The pleated end wall of a small leather bellows needs its panels kept flat, so that they bend only at their folds under air pressure of up to 1.7 kPa. Each panel is 246 mm long with a flat at least 24.5 mm wide between rounded folds; the last 10 mm at each end must stay supple, because corner skins lap there. The stiffeners sit on the inner faces of the 0.5 mm leather, where neighbouring panels close to 14.6 degrees about a fold of 0.6 mm inside radius and so bring two stiffeners face to face. Eight per instrument come to 4,800 a year.

Card is stiff enough, light, and easily glued to leather. One steel-rule die cuts the same rib for every panel.

At 1 mm thick, even the full 41 mm from fold to fold sees only 0.0017 x 41² / 8 x 6 = 2.1 MPa in bending. Thicker card would cost room in the folded bellows.

The rib is 225 x 20.5 mm. Its length leaves 10.5 mm bare at each end, just clear of the lapped corners. Across the panel it begins about 4 mm beyond the curve of the closing fold. There the leather faces are 2.2 mm apart, so two facing ribs still clear each other by 0.2 mm when shut. The far edge stops before the next fold starts to curve.

Corners are rounded to 1 mm so that they do not dig into the skin.

CAD program (FreeCAD, mm):

```python
"""End rib."""

import FreeCAD as App
import Part
from FreeCAD import Vector
from math import hypot, radians, tan

TILT = 2.5  # a shut board stands further out at its free edge
HINGE_GAP = 14.7
SKIN_T = 0.5
RIB_T = 1
RIB_MARGIN = 10.5
BELLOWS_X, BELLOWS_Y, GUSSET = 171, -196, 48
PLEAT, FOLD_LEVEL = 1.8, 0.4  # depth of a pleat over the gap; height of its outer folds over half the gap


def gap(y):
    """The room between partition and shut board, at y from the hinge line."""
    return HINGE_GAP - 2 * y * tan(radians(TILT / 2))


def room(y):
    return gap(y) - SKIN_T


END_X = BELLOWS_X - GUSSET

# The wall's panel between two of its folds: X runs along the outer fold, Y toward the inner one.
inner_y = BELLOWS_Y + PLEAT * room(BELLOWS_Y)
panel_length = 2 * END_X
panel_width = hypot(inner_y - BELLOWS_Y, (room(inner_y) - FOLD_LEVEL * room(BELLOWS_Y)) / 2)

rib = Part.makeBox(
    panel_length - 2 * RIB_MARGIN,
    panel_width - 2 * RIB_MARGIN,
    RIB_T,
    Vector(RIB_MARGIN, RIB_MARGIN, -RIB_T / 2),
)
corners = [e for e in rib.Edges if e.BoundBox.ZLength > RIB_T / 2]
result = rib.makeFillet(RIB_T, corners)

Part.show(result)
```
